- Hides and shields the screws that hold a robot's upper arm to its shoulder joint. Service staff must be able to move it aside by hand and put it back.
- It sits in a groove round a flange 150 mm across. The groove's floor is 147.4 mm across and 10 mm wide.
- The middle 8 mm of that floor is cut away for the screws' heads, so only a 1 mm ledge is left at each edge.
- No relative motion between the parts; dust, splashes and oily hands.
- 3,000 a year.

A closed ring that has to go over a 150 mm flange and then hold itself in a groove must stretch, so it is rubber. NBR stands oily hands. Plain rings are cut from extruded hose, which needs no mould.

Its free inside diameter is 143 mm, and the hose is held to ±1.5 mm. On the 147.4 mm floor it is stretched by 3.1%, and never under 2%, so it lies snugly every time; going over the flange takes 4.9%, still easy by hand. A stretch of 0.7%, or 1 mm, would be too little: extruded hose of this size varies by 1 mm or more in diameter, so a ring from its upper limit would lie loose. The width is 9.8 mm, and about 9.65 mm once stretched, so it drops into the 10 mm groove and rests on both ledges.

The wall is 2 mm. It has to bridge the 8 mm opening without support, and once stretched onto the floor it stands about 0.7 mm proud of the flange, where fingers can find its edge. The model below shows the ring free, before it is stretched.

The part in CadQuery (millimetres):

```python
"""Large tube ring."""

import cadquery as cq

RUBBER_T, RING_PLAY = 1.5, 0.2  # flat rings, stretched onto their seats

r = 75.5
ring_r = r - 0.3 - RUBBER_T

TUBE_RING_W = 10  # over a groove that takes a standard spanner
TUBE_RING_GRIP, TUBE_RING_T = 2.2, 2  # a side, drawn free; the grip is well over the 0.75 a side that the hose may vary

inner = ring_r - TUBE_RING_GRIP
outer = inner + TUBE_RING_T
length = TUBE_RING_W - RING_PLAY

sleeve = cq.Workplane("XY").circle(outer).circle(inner).extrude(length)

result = sleeve
```
